When a robot's upper arm swings too far, this part must end the movement by meeting one of two lugs on the turret. It stands in a 16 mm hole through a cast aluminium cheek, 21 mm thick there, with a yield of 165 MPa, and 93.4 mm from the joint's axis. It carries a rubber-like sleeve, 12 mm in bore, 25 mm outside and 18 mm long, which begins 3 mm from the cheek's inner face; the lugs touch the sleeve from 5 to 21 mm off that face, with flanks that lean back 25° from the radius. The drive pushes with up to 333 N m. In a harder crash the part should give way before the cheek does, and be renewed by a fitter. 300 a year.

With the flanks' lean, the force is 333/(0.0934 × cos 25°) = 3.93 kN, acting 13 mm from the cheek. The pin has to carry that, but bend before its seat is spoiled, so it is turned from C45 and left soft.

- The shank is 16.03 mm, a press fit, and 24 mm long: 21 mm in the cheek and 3 mm up to the sleeve. The seat sees 3,930/(16×21) + 6×3,930×23.5/(16×21²) = 90 MPa.
- The waist under the sleeve is 12 mm. At its root the load gives 3.93 kN × 10 mm = 39 N m, or 320 MPa with the bore described next.
- With a yield of about 340 MPa a solid waist would start to bend at 5.8 kN, where the seat sees about 133 MPa, still below 165. But it would fold only at 1.7 times that load, 9.8 kN, where the mouth of the seat sees about 225 MPa and yields. So the pin is drilled 8.7 mm from the shank's end to 6 mm past the shoulder. Its hollow root starts to bend at 4.2 kN, 6% above the drive's push, and folds at (12³ − 8.7³)/6 × 340/10 = 6.1 kN at most, with 139 MPa in the seat. Shear in the 1.65 mm wall brings the fold forward, to about 4.5 kN, still above the push.
- Soft C45 can yield at 400 MPa, where the root folds at 7.1 kN at most, with 164 MPa in the seat: without the help of shear, that margin is under 1%. So the yield of each lot of bar is measured, only 340 to 400 MPa is used, and a trial pin has to be bent in a spare cheek first.
- A neck turned into the waist would leave the sleeve unbacked. With 10.7 mm over 6 mm, the force could move out to 12 mm from the shoulder and load the neck with 392 MPa. Over the bore the sleeve keeps its full seat.
- A head 13.5 mm across and 2.5 mm high keeps the sleeve on. Its cone lets a new sleeve be pushed over.
- The pin is blackened against rust, and is driven out when bent, with a 15 mm drift that spans the bore.

The model, in CadQuery:

```python
"""Stop pin."""

import cadquery as cq

LEAD = 0.5  # lead-in chamfer of seats and spigots
PIN_PRESS = 0.03
STOP_PIN = (16, 24)
STOP_BORE = (8.7, 6)  # drilled from the shank's end to so far past the shoulder, and the drill's point beyond: the waist folds there before the cheek's seat yields
STOP_BUFFER, STOP_HEAD = (12, 25, 18), (13.5, 2.5)  # a sleeve of 95 Shore A that meets the turret's two lugs, and the pin's head that keeps it on


def stop_pin_section():
    """z = 0 is the shoulder on which the buffer lies."""
    shank, (head, high), (bore, deep) = (STOP_PIN[0] + PIN_PRESS) / 2, STOP_HEAD, STOP_BORE
    waist, length = STOP_BUFFER[0] / 2, STOP_BUFFER[2]
    end = -length - high
    return [
        (0, end),
        (waist - 0.25, end),
        (head / 2, end + high - LEAD),
        (head / 2, -length),
        (waist, -length),
        (waist, 0),
        (shank - LEAD, 0),
        (shank, LEAD),
        (shank, STOP_PIN[1] - LEAD),
        (shank - LEAD, STOP_PIN[1]),
        (bore / 2, STOP_PIN[1]),
        (bore / 2, -deep),
        (0, -deep - 0.3 * bore),
    ]


result = (
    cq.Workplane("XZ")
    .polyline(stop_pin_section())
    .close()
    .revolve(360, (0, 0, 0), (0, 1, 0))
)
```
